Behind the lower edge of a driverless tractor's front cover, a ledge must close the nose over the safety scanner and hold the cover up while its screws are out. Dimensions run back from the tractor's front face and out from its centreline. The cover's inside lies 2 mm back over a flat 540 wide, then falls away at 14° to flanks 498 out, with 58 mm corner radii. The frame's nose wall stands at 190. A welded skirt supports the ledge from below, along a line 56 back between 111 and 492 out on each side. The cover weighs about 7 kg and stands on four tabs, two at the front 213 out and two on the flanks 150 back. A scanner lead rises on the centreline at 113, in a grommet for a 28 mm hole. A horn 300 to the right, seen from the front, and 125 back has two M5 screws 90 apart across the tractor, and sounds downward through a 50 mm mouth. Sixty tractors a year each take one.

This is a flat shelf with a shaped edge, so laser-cut 6 mm S235 does it, welded to the nose wall and the skirt. The outline follows the cover's inside, facets and corners included, so there is metal under all four tabs.

In front of the skirt the plate overhangs by 54 mm. If somebody leans on the cover with 100 N over one 40 mm tab, that strip sees 100 × 54 / 240 = 22.5 MPa, so it needs no rib. The thickness also gives the horn's M5 screws more than seven turns of thread, and no nuts are needed under the plate.

Only three features break the surface: the 28 mm hole for the scanner's lead, the horn's pair of threads, and the 50 mm mouth between them.

The part in FreeCAD (millimetres):

```python
"""Chin plate."""

import math
import FreeCAD as App
import Part
from FreeCAD import Vector

half_width = 500
skin = 2
flat_half, facet_angle, corner_radius = 270, 14, 60
side_thick = 6
nose_y = 190
lead_hole = 28
horn_mouth = 50
scanner_plug_y = 113
horn = ((300, 125), [(-45, 0), (45, 0)])
side_out = half_width - skin


def moved(at, points):
    return [(at[0] + x, at[1] + y) for x, y in points]


def screws_of(*units):
    return [point for at, points in units for point in moved(at, points)]


def mirrored(corners):
    """The right half of an outline, completed by its left half."""
    return corners + [(-x, *rest) for x, *rest in corners[::-1]]


def outline(corners):
    """A face with (x, y) or (x, y, radius) corners."""
    points = [Vector(corner[0], corner[1], 0) for corner in corners]
    bends = []
    for i, (x, y, *radius) in enumerate(corners):
        corner = points[i]
        if not radius:
            bends.append([corner])
            continue
        r = radius[0]
        back = (points[i - 1] - corner).normalize()
        ahead = (points[(i + 1) % len(points)] - corner).normalize()
        half_angle = back.getAngle(ahead) / 2
        length = r / math.tan(half_angle)
        middle = corner + (back + ahead).normalize() * (r / math.sin(half_angle) - r)
        bends.append([corner + back * length, middle, corner + ahead * length])
    edges = []
    for i, bend in enumerate(bends):
        edges.append(Part.LineSegment(bends[i - 1][-1], bend[0]).toShape())
        if len(bend) == 3:
            edges.append(Part.Arc(*bend).toShape())
    return Part.Face(Part.Wire(edges))


def front_corners(inset, crease):
    """The right half of the faceted front, so far inside the cover's face."""
    crease_x, side = flat_half - inset * math.tan(math.radians(facet_angle / 2)), half_width - inset
    return [(crease_x, inset, crease), (side, inset + (side - crease_x) * math.tan(math.radians(facet_angle)), corner_radius - inset)]


def holes(points, d):
    """Cutters for round holes through the plate."""
    return [Part.makeCylinder(d / 2, side_thick + 2, Vector(x, y, -1)) for x, y in points]


plate = outline(mirrored(front_corners(skin, 4) + [(side_out, nose_y)])).extrude(Vector(0, 0, side_thick))
cutters = holes([(0, scanner_plug_y)], lead_hole)
cutters += holes(screws_of(horn), 5)
cutters += holes([horn[0]], horn_mouth)  # the horn sounds down through this hole

result = plate.cut(cutters)
Part.show(result)
```
